Two loose wheels guide the bare edges of a conveyor belt round an inward bend. Something must keep them apart, each next to its side wall.

The wheels run on a fixed axle of 19.05 diameter. With the wheels in place, their inner faces are 374 apart. They are acetal, flat near the bore, and turn slowly. Between them the belt's waves pass the axle, and their crests come within 20 of its centre line.

Side force from a wandering belt is small. Juice, rain and dust get everywhere. Eighty are needed a year, and the part must slide on from the axle's end during assembly.

A plain tube over the axle does the job. Stock 6061-T6 tube, 25.4 × 3, has a 19.4 bore, so it slides freely over the 19.05 axle without machining.

The outside matters most. The wave crests pass 20 from the axle's centre, and a radius of 12.7 leaves them 7.3. The 3 mm wall gives each acetal hub a flat ring to rub on.

I saw it to 373.4. That is 0.6 less than the space between the wheels, so they can't be pinched and still stay at their walls. Aluminium needs no coating in the wet, where a painted end would soon wear bare. The ends are cut square and deburred.

The model, in CadQuery:

```python
"""Guide spacer."""

import cadquery as cq

GUIDE_WIDE = 50
GUIDE_SPACER = (25.4, 3)
FRAME_HALF = 237


def round_tube(diameter, wall, length):
    """Along X from the origin."""
    return (
        cq.Workplane("YZ")
        .circle(diameter / 2)
        .circle(diameter / 2 - wall)
        .extrude(length)
    )


result = round_tube(*GUIDE_SPACER, 2 * (FRAME_HALF - GUIDE_WIDE - 0.3))
```
